Each side rail of a lift trolley's chassis is a channel 75 mm high, 40 mm wide and 6 mm thick, and it needs stiffening from below over the 910 mm between the front and rear beams. Taking the front beam's rear face and the rail's underside as datum, an 80 mm wide cross member meets this part's inner face, centred 560 mm back, and pushes down with 13.5 kN a side when the hydraulics reach their relief pressure. An equipment box of about 30 kg also hangs against that inner face, which lies 12 mm inside the rail's outer face, on M6 screws 160 and 355 mm back and 38 mm down; the trolley works indoors and takes 800 of these a year.

As a simple beam over 910 mm, the rail sees 13.5 kN x 560 x 350 / 910 = 2.9 kN·m. Alone it would reach about 156 MPa.

A flat on edge, welded under the rail, puts material where it helps most. With 50 x 6 mm the second moment of area rises from about 0.70 to 1.63 million mm⁴. The sag falls by more than half and the stress to about 127 MPa, which suits S235.

The flat is laser-cut plate, 910 mm long, so it butts against both beams and can be welded to them as well as to the rail. The box screws pass through two 6.6 mm holes, cut in the same operation, with almost 9 mm of steel left below them. The lower front corner is cut off at 28 mm. There is no bend and no machining, and the part is coated with the chassis.

CAD program (OpenSCAD, mm):

```openscad
/*
Sill.

x runs back from the trolley's front end, so the front beam's rear face is at x = 145.
z = 0 is the rail's underside; BED_Z and the heights in BOX_SCREWS are counted from the floor.
*/

$fn = 96;

CLEAR_6 = 6.6;  // clearance hole
BEAM_W = 140;
BEAM_H = 40;
BEAM_Z = 200;
FRONT_X = 75;
REAR_X = 1125;
BED_Z = BEAM_Z + BEAM_H;
SILL_H = 50;
SILL_T = 6;
SILL_CUT = 28;
BOX_SCREWS = [[305, 202], [500, 202]];
SILL_X = FRONT_X + BEAM_W / 2;
SILL_END = REAR_X - BEAM_W / 2;

module sill() {
    rotate([90, 0, 0])
        linear_extrude(height = SILL_T, center = true)
            difference() {
                polygon([
                    [SILL_X, 0],
                    [SILL_X, SILL_CUT - SILL_H],
                    [SILL_X + SILL_CUT, -SILL_H],
                    [SILL_END, -SILL_H],
                    [SILL_END, 0],
                ]);
                for (p = BOX_SCREWS)
                    translate([p[0], p[1] - BED_Z])
                        circle(d = CLEAR_6);
            }
}

sill();
```
